A lock valve has to sit directly on the round barrel of a 160 bar hydraulic cylinder. This piece gives it a flat seat and leads its oil to two pipes.

Origin on the cylinder's axis, at the valve's middle; x along the axis, y across, z up, in mm.
- Barrel: 60 diameter, 5 wall. The piston's seal slides under the whole piece, so the barrel must not be drilled here. Heat from joining is allowed; the bore is honed later.
- Valve: 100 x 60 face at z = 48, six M6 screws at x = -35, 0, 35 and y = ±20, reaching 11.5 into this piece. Outlets of 5 at x = ±32, y = 0, sealed by O-rings on the face.
- Pipes of 8 diameter leave along x at both ends, at z = 39.
- The cylinder is inserted through an opening 78 wide that ends at z = 52, with its upper corners rounded to a radius of 18.
- 200 a year.

The oil can't go straight down into the barrel, so it turns inside the saddle. From each outlet a 5 mm hole goes down to meet another that comes in from the end face at z = 39. The downward hole stops over 5 mm above the barrel. Each end hole opens into a socket, 8.1 mm wide and 6 mm deep, in which the pipe is brazed.

The body is bright flat S355 bar, sawn to 100 mm, then milled and drilled. It is weldable, and its footprint matches the valve's 100 x 60 mm.

Underneath it is hollowed to the barrel's 30 mm radius. The flanks reach down to z = 22, so they embrace the barrel and give a long weld on each side. There is 18 mm of metal over the crown.

The M6 threads are 14 mm deep. They lie at y = ±20, where the barrel falls away and leaves room below the drill's point.

The part in build123d (millimetres):

```python
"""Valve saddle. Welded on the barrel, whose axis is x; leads the valve's outlets to the two pipes."""

import math
from build123d import *

SIDES = (1, -1)  # right, left
BARREL_D = 60
OIL_WAY = 5
PIPE_X = 39
SOCKET_D = 8.1
PAD_SOCKET = 6
VALVE_L = 100
VALVE_W = 60
SADDLE_BOTTOM = 22
SADDLE_TOP = 48
VALVE_SCREWS = [(x, y) for x in (-35, 0, 35) for y in (-20, 20)]
VALVE_M = 6
VALVE_TAP = 14
OUTLET_X = 32
HANGING = (Align.CENTER, Align.CENTER, Align.MAX)


def drilled(d, depth):
    """A drilled hole with its 140 degree point, from z = 0 downward."""
    with BuildPart(mode=Mode.PRIVATE) as hole:
        with BuildSketch(Plane.XZ):
            Polygon((0, 0), (0, -depth - d / 2 * math.tan(math.radians(20))), (d / 2, -depth), (d / 2, 0), align=None)
        revolve(axis=Axis.Z)
    return hole.part


def tapped(m, pitch, depth, core=None):
    """A blind thread from z = 0 downward; its core hole is three pitches deeper."""
    return drilled(core or round(m - pitch + 0.01, 1), depth + 3 * pitch) + Solid.make_cylinder(m / 2, depth, Plane.XY.offset(-depth))


screw, down, along = tapped(VALVE_M, 1, VALVE_TAP), drilled(OIL_WAY, SADDLE_TOP - PIPE_X + 2.5), drilled(OIL_WAY, VALVE_L / 2 - OUTLET_X)
with BuildPart() as saddle:
    with BuildSketch(Plane.YZ):
        with Locations((0, SADDLE_BOTTOM)):
            Rectangle(VALVE_W, SADDLE_TOP - SADDLE_BOTTOM, align=(Align.CENTER, Align.MIN))
        Circle(BARREL_D / 2, mode=Mode.SUBTRACT)
    extrude(amount=VALVE_L / 2, both=True)
    with Locations(*[(x, y, SADDLE_TOP) for x, y in VALVE_SCREWS]):
        add(screw, mode=Mode.SUBTRACT)
    with Locations(*[(s * OUTLET_X, 0, SADDLE_TOP) for s in SIDES]):
        add(down, mode=Mode.SUBTRACT)
    with Locations(*[Plane((s * VALVE_L / 2, 0, PIPE_X), z_dir=(s, 0, 0)) for s in SIDES]):
        add(along, mode=Mode.SUBTRACT)
        Cylinder(SOCKET_D / 2, PAD_SOCKET, align=HANGING, mode=Mode.SUBTRACT)

result = saddle.part
```
